- Mounts a small servo motor in the side of a robot's upper arm and lets its toothed belt be tensioned.
- Datum: motor axis, square to the arm's machined face. "Along" is the direction of the belt.
- The motor's body hangs in an opening 68 mm across, with its flange face level with the arm's face.
- Motor: 60 mm square, 1.2 kg, 50 mm spigot 3 mm high. Its flange is 8 mm thick, with four 4.5 mm holes on a 70 mm circle.
- Arm: four M4 threads, 10 mm to either side along and 41 mm to either side across.
- A cover gasket begins 51 mm from the axis, across.
- Belt pull from motor torque: up to 180 N. The motor must shift at least 1.5 mm each way.
- Dry, closed room. Two per robot, 800 a year.

The motor is narrower than the opening, so something must bridge the gap. This flat plate lies on the arm's face. Its middle is 62 mm square, to suit the motor, and two ears 38 mm wide reach out to 48 mm, over the threads and short of the gasket.

Tensioning needs no extra part. Four slots, 7.5 × 4.5 mm, run along the belt, so M4 screws let the plate move 1.75 mm each way. Once tight, they hold the belt's 180 N by friction.

The spigot sits in a 50.3 mm hole. Four M4 threads in the plate take the motor's screws from behind, so motor and plate go in as one unit. At 4 mm thick the plate gives those threads more than five turns and is deeper than the spigot.

S235 gives stronger threads than aluminium would at this thickness. Outline, hole and slots are laser cut; the threads are drilled and tapped. Zinc plating keeps off rust.

The part in build123d (millimetres):

```python
"""Motor plate."""

import math
from collections import namedtuple
from build123d import *

Cut = namedtuple("Cut", "kind up level spots d depth pitch", defaults=(0,))
Motor = namedtuple("Motor", "square length flange spigot circle screw shaft reach sockets")
Junction = namedtuple("Junction", "name d at")
WAYS = {"+X": (1, 0, 0), "-X": (-1, 0, 0), "+Y": (0, 1, 0), "-Y": (0, -1, 0), "+Z": (0, 0, 1), "-Z": (0, 0, -1)}


def polar(radius, angle, centre=(0, 0)):
    return centre[0] + radius * math.cos(math.radians(angle)), centre[1] + radius * math.sin(math.radians(angle))


def ring(circle, count, start=0, centre=(0, 0), step=None):
    return [polar(circle / 2, start + k * (step or 360 / count), centre) for k in range(count)]


def oblong(u0, u1, v0, v1, radius=0):
    return [(u0, v0, radius), (u1, v0, radius), (u1, v1, radius), (u0, v1, radius)]


def both_v(half):
    return half + [(u, -v, *r) for u, v, *r in half[::-1]]


def both_u(half):
    return half + [(-u, v, *r) for u, v, *r in half[::-1]]


PITCH = {3: 0.5, 4: 0.7, 5: 0.8, 6: 1, 8: 1.25, 10: 1.5, 12: 1.75, 16: 2}  # ISO 261 coarse
CLEAR = {3: 3.4, 4: 4.5, 5: 5.5, 6: 6.6, 8: 9, 10: 11, 12: 13.5, 16: 18.5}  # ISO 273
LEAD_IN = 0.5
DRILL_POINT = 140
UPPER_ARM = 938
MOTOR_60 = Motor(60, 86, 8, 50, 70, 4, 11, 30, 50)
NOSE_X = 144


def about(centre, spots):
    return [(centre[0] + u, centre[1] + v) for u, v in spots]


def motor_bolts(motor, centre=(0, 0)):
    return ring(motor.circle, 4, 45, centre)


BOX_MOUTH = both_u([(82, 28, 10), (82, 170, 10), (40, 202, 10)])
HATCH_BOLTS = [(0, 33), (0, -33)]
PLATE_BOLTS, HOOD_BOLTS = both_u([(32, 213), (35, 15)]), both_u([(92, 45), (92, 160)])
BOTTOM_BOLTS = ring(364, 12, 15)
CLAMP_SPAN = 60
CLAMP_REACH = 28
CLAMP_FEET = 50
LINER_BOLTS = [(-34, 250), (26, 250), (26, 390), (-34, 390)]
REAR_BOLTS, BRACKET_BOLTS = [(-30, 72), (-30, -45)], [(-38, 32), (22, 32)]
BELT_CASE = both_v([(596, -57, 30), (UPPER_ARM + 62, -63, 61)])
COVER_BOLTS = both_v([(611, 42), (742, 50), (890, 52)])
MOTOR_PLATE_BOLTS = both_v([(-10, 41), (10, 41)])
GASKET_T = 1.5
RETAINER = (80, 97.6, 2)
MOTOR_PLATE = both_v([(-31, 31, 4), (-19, 31, 3), (-19, 48, 4), (19, 48, 4), (19, 31, 3), (31, 31, 4)])
MOTOR_PLATE_T, TENSION_SLOT = 4, 7.5
K_FACTOR = 0.38
BOTTOM_D, BOTTOM_T = 384, 2
PLATE, PLATE_T = both_u([(106, 5, 5), (102, 181, 5), (43, 225, 5)]), 4
POWER_AT, POWER_BOLTS, SIGNAL_AT, SIGNAL_BOLTS = (18, 58), both_v([(-51.5, 16), (51.5, 16)]), (-61, 58), both_v([(-12.5, 12.5), (12.5, 12.5)])  # Han 16 B and M23
MEASURING_BOARD, BRAKE_BOARD = (130, 58, 114), (130, 34, 164)  # length, height, centre height
STANDOFF_D = 4.2
BUTTONS = [(-42.5 + 17 * k, BRAKE_BOARD[2] + 7) for k in range(6)]
BUTTON_HOLE = 7
HATCH, HATCH_T, BATTERY_BOLTS = oblong(-22, 22, -41, 41, 6), 4, [(0, 14), (0, -14)]
LINER, LINER_T = oblong(-43, 35, 196, 414, 8), 2
CLAMP_PLATE, CLAMP_PLATE_T = both_u([(40, -12, 4), (40, 12, 4), (34, 39, 9), (16, 39, 7), (12, 16, 4)]), 6
REAR_COVER_T = 3
REAR_COVER = [(-50, -62, 8), (60, -62, 8), (105, -10, 8), (105, 18), (255, 18, 6), (255, 110, 6), (105, 110), (105, 112), (103, 112), (103, 240, 6), (22, 240, 6), (22, 104, 4), (6, 90, 4), (-50, 90, 8)]
REAR_COVER_BENDS = [((110, 18), (110, 110)), ((103, 117), (22, 117))]
BRACKET_T, BRACKET_Z, BRACKET_FRONT_X = 3, -18, 237
JUNCTIONS = {1: Junction("Junction", 32, (208, -22)), -1: Junction("Signal junction", 25, (186, 28))}
BRACKET_SETBACK = BRACKET_T * (2 - (1 + K_FACTOR) * math.pi / 4)
BRACKET_BENDS = [((NOSE_X + BRACKET_SETBACK, 60), (NOSE_X + BRACKET_SETBACK, -50)), ((BRACKET_FRONT_X - BRACKET_SETBACK, -50), (BRACKET_FRONT_X - BRACKET_SETBACK, 60))]
BRACKET_REAR_LEG = [(60, 44, 6), (-50, 44, 6)]  # y, z
BRACKET_FRONT_LEG = [(-50, 82, 3), (0, 58, 70), (50, 82, 70), (70, 104, 3), (140, 104, 6), (140, 26, 6), (60, 26, 6)]


def across(up, level):
    return {"X": Plane.YZ.offset(level), "Y": Plane.XZ.offset(-level), "Z": Plane.XY.offset(level)}[up[-1]]


def place(up, level, spot=(0, 0), turn=0):
    """A location at that spot and level, with its z toward up."""
    plane = across(up, level)
    return Plane(plane.from_local_coords(tuple(spot)), x_dir=plane.x_dir, z_dir=WAYS[up]).location * Rot(0, 0, turn)


def outline(corners):
    """The face inside an outline, with its corners rounded."""
    if sum(a[0] * b[1] - a[1] * b[0] for a, b in zip(corners, corners[1:] + corners[:1])) < 0:
        corners = corners[::-1]
    with BuildSketch() as sketch:
        Polygon(*[c[:2] for c in corners], align=None)
        for u, v, *radius in corners:
            if any(radius):
                fillet(sketch.vertices().sort_by_distance((u, v, 0))[0], radius[0])
    return sketch.face()


def broken(profile):
    """A profile as (radius, z), with its chamfers worked out."""
    points, out = [Vector(d / 2, z) for d, z, *_ in profile], []
    for k, (point, (_, _, *edge)) in enumerate(zip(points, profile)):
        near = (points[k - 1], points[(k + 1) % len(points)])
        out += [point + (other - point).normalized() * edge[0] for other in near] if edge else [point]
    return [(p.X, p.Y) for p in out]


def turned(profile):
    with BuildPart() as part:
        revolve(Plane.XZ * outline(broken(profile)), Axis.Z)
    return part.solid()


def prism(corners, axis, start, end):
    with BuildPart() as part:
        extrude(across(axis, start) * outline(corners), end - start, dir=WAYS["+" + axis])
    return part.solid()


def pilot(cut):
    """Diameter and depth of the drill that makes or starts a hole."""
    if cut.kind == "tapped":
        pitch = cut.pitch or PITCH[cut.d]
        return round(cut.d - pitch + 0.01, 1), cut.depth + 3 * pitch
    return (cut.d - 0.2, cut.depth + 1) if cut.kind == "reamed" else (cut.d, cut.depth)


def hole_profile(cut):
    if cut.kind == "sunk":
        return [(0, cut.depth), (cut.d, cut.depth), (cut.d, 0), (0, 0)]
    mouth = [(cut.d + 2 * LEAD_IN, 1), (cut.d + 2 * LEAD_IN, 0), (cut.d, -LEAD_IN)] if cut.kind == "bored" else [(cut.d, 1)]
    if cut.kind in ("bored", "cleared"):
        return [(0, 1), *mouth, (cut.d, -cut.depth), (0, -cut.depth)]
    d, depth = pilot(cut)
    below = [(d, -cut.depth), (d, -depth)] if d < cut.d else []
    return [(0, 1), *mouth, (cut.d, -cut.depth), *below, (0, -depth - d / 2 / math.tan(math.radians(DRILL_POINT / 2)))]


def machine(cuts, at=Location()):
    """Takes the features off the part that is being built."""
    tools = []
    for cut in cuts:
        if cut.kind in ("faced", "pocket"):
            tools.append(Solid.extrude(across(cut.up, cut.level) * outline(cut.spots), Vector(WAYS[cut.up]) * cut.depth))
        else:
            tool = turned(hole_profile(cut))
            tools += [place(cut.up, cut.level, spot) * tool for spot in cut.spots]
    add([at * tool for tool in tools], mode=Mode.SUBTRACT)


def flat(edge, *holes):
    """A blank inside an outline or a diameter; each hole is (diameter, spots) or an outline."""
    with BuildSketch() as sketch:
        add(outline(edge)) if isinstance(edge, list) else Circle(edge / 2)
        for hole in holes:
            if isinstance(hole, list):
                add(outline(hole), mode=Mode.SUBTRACT)
            else:
                with Locations(hole[1]):
                    Circle(hole[0] / 2, mode=Mode.SUBTRACT)
    return sketch.face()


def sheet_part(blank, thickness, bends=(), cuts=()):
    """Each bend folds what lies right of its line up by 90 degrees, round one thickness."""
    half, reach = thickness * (1 + K_FACTOR) * math.pi / 4, 1000
    with BuildPart() as part:
        plate = extrude(blank, thickness, dir=WAYS["+Z"])
        lines = [(Plane(a, x_dir=(Vector(b) - Vector(a)).cross(Vector(0, 0, 1))).location, math.dist(a, b)) for a, b in bends]
        beyond = lambda x: prism(oblong(x, reach, -reach, reach), "Z", -1, thickness + 1)
        for line, _ in lines:
            add(line * beyond(-half), mode=Mode.SUBTRACT)
        for line, length in lines:
            fold = line * Pos(-half, 0, 2 * thickness) * Rot(0, -90, 0) * Pos(-half, 0, -2 * thickness) * line.inverse()
            add(line * Solid.revolve(across("X", -half) * outline(oblong(0, length, 0, thickness)), 90, Axis((-half, 0, 2 * thickness), (0, -1, 0))))
            add(fold * (plate & (line * beyond(half))).solid())
        if cuts:
            machine(cuts)
    return part.part


def board_bolts(board, centre=0):
    return [(u * (board[0] / 2 - 5), centre + v * (board[1] / 2 - 5)) for u in (1, -1) for v in (1, -1)]


def on_leg(bend, y, z, *radius):
    """Where a point of the bracket's rear (0) or front (1) leg lies in the flat."""
    return BRACKET_BENDS[bend][0][0] + (z - BRACKET_Z - BRACKET_SETBACK) * (1 if bend else -1), y, *radius


STANDOFFS = board_bolts(MEASURING_BOARD, MEASURING_BOARD[2]), board_bolts(BRAKE_BOARD, BRAKE_BOARD[2])
Sheet = namedtuple("Sheet", "thickness edge holes bends cuts", defaults=((), ()))
SHEETS = {
    "Bottom plate": Sheet(BOTTOM_T, BOTTOM_D, [(CLEAR[5], BOTTOM_BOLTS)]),
    "Bottom gasket": Sheet(GASKET_T, BOTTOM_D, [(CLEAR[5], BOTTOM_BOLTS), (344, [(0, 0)])]),
    "Connector plate": Sheet(PLATE_T, PLATE, [(CLEAR[6], PLATE_BOLTS + HOOD_BOLTS), (BUTTON_HOLE, BUTTONS), (20.5, [SIGNAL_AT]),
                                              oblong(POWER_AT[0] - 41, POWER_AT[0] + 41, POWER_AT[1] - 17.5, POWER_AT[1] + 17.5, 2)], (),
                             [Cut("tapped", "+Z", PLATE_T, about(POWER_AT, POWER_BOLTS), 4, 6), Cut("tapped", "+Z", PLATE_T, about(SIGNAL_AT, SIGNAL_BOLTS), 3, 6),
                              Cut("drilled", "+Z", PLATE_T, sum(STANDOFFS, []), STANDOFF_D, 6)]),
    "Plate gasket": Sheet(GASKET_T, PLATE, [(CLEAR[6], PLATE_BOLTS + HOOD_BOLTS), BOX_MOUTH]),
    "Battery hatch": Sheet(HATCH_T, HATCH, [(CLEAR[4], HATCH_BOLTS), (CLEAR[3], BATTERY_BOLTS)]),
    "Hatch gasket": Sheet(GASKET_T, HATCH, [(CLEAR[4], HATCH_BOLTS), (CLEAR[3], BATTERY_BOLTS)]),
    "Slot liner": Sheet(LINER_T, LINER, [(CLEAR[5], LINER_BOLTS)]),
    "Clamp plate": Sheet(CLAMP_PLATE_T, CLAMP_PLATE, [(CLEAR[6], ring(CLAMP_FEET, 2, 0, (0, CLAMP_REACH)))], (), [Cut("tapped", "+Z", CLAMP_PLATE_T, ring(CLAMP_SPAN, 2), 6, 9)]),
    "Rear cover": Sheet(REAR_COVER_T, REAR_COVER, [(CLEAR[6], REAR_BOLTS)], REAR_COVER_BENDS),
    "Cable bracket": Sheet(BRACKET_T, [on_leg(0, *p) for p in BRACKET_REAR_LEG] + [on_leg(1, *p) for p in BRACKET_FRONT_LEG],
                           [(CLEAR[6], [on_leg(0, *p) for p in BRACKET_BOLTS]), (12, [on_leg(1, *p) for p in BRACKET_BOLTS]), *[(j.d + 0.4, [j.at]) for j in JUNCTIONS.values()]], BRACKET_BENDS),
    "Motor plate": Sheet(MOTOR_PLATE_T, MOTOR_PLATE, [(MOTOR_60.spigot + 0.3, [(0, 0)]), *[oblong(u - TENSION_SLOT / 2, u + TENSION_SLOT / 2, v - 2.25, v + 2.25, 2) for u, v in MOTOR_PLATE_BOLTS]], (),
                         [Cut("tapped", "+Z", MOTOR_PLATE_T, motor_bolts(MOTOR_60), 4, 6)]),
    "Bearing retainer": Sheet(RETAINER[2], RETAINER[1], [(RETAINER[0], [(0, 0)])]),
    "Cover gasket": Sheet(GASKET_T, BELT_CASE, [(CLEAR[4], COVER_BOLTS), both_v([(625, -51, 4), (730, -53, 3), (736, -43, 3), (748, -43, 3), (754, -53, 3), (878, -55, 3), (884, -45, 3), (896, -45, 3),
                                                                               (902, -56, 3), (UPPER_ARM + 56, -57, 55)])])}
name = "Motor plate"

sheet = SHEETS[name]

result = sheet_part(flat(sheet.edge, *sheet.holes), sheet.thickness, sheet.bends, sheet.cuts)
```
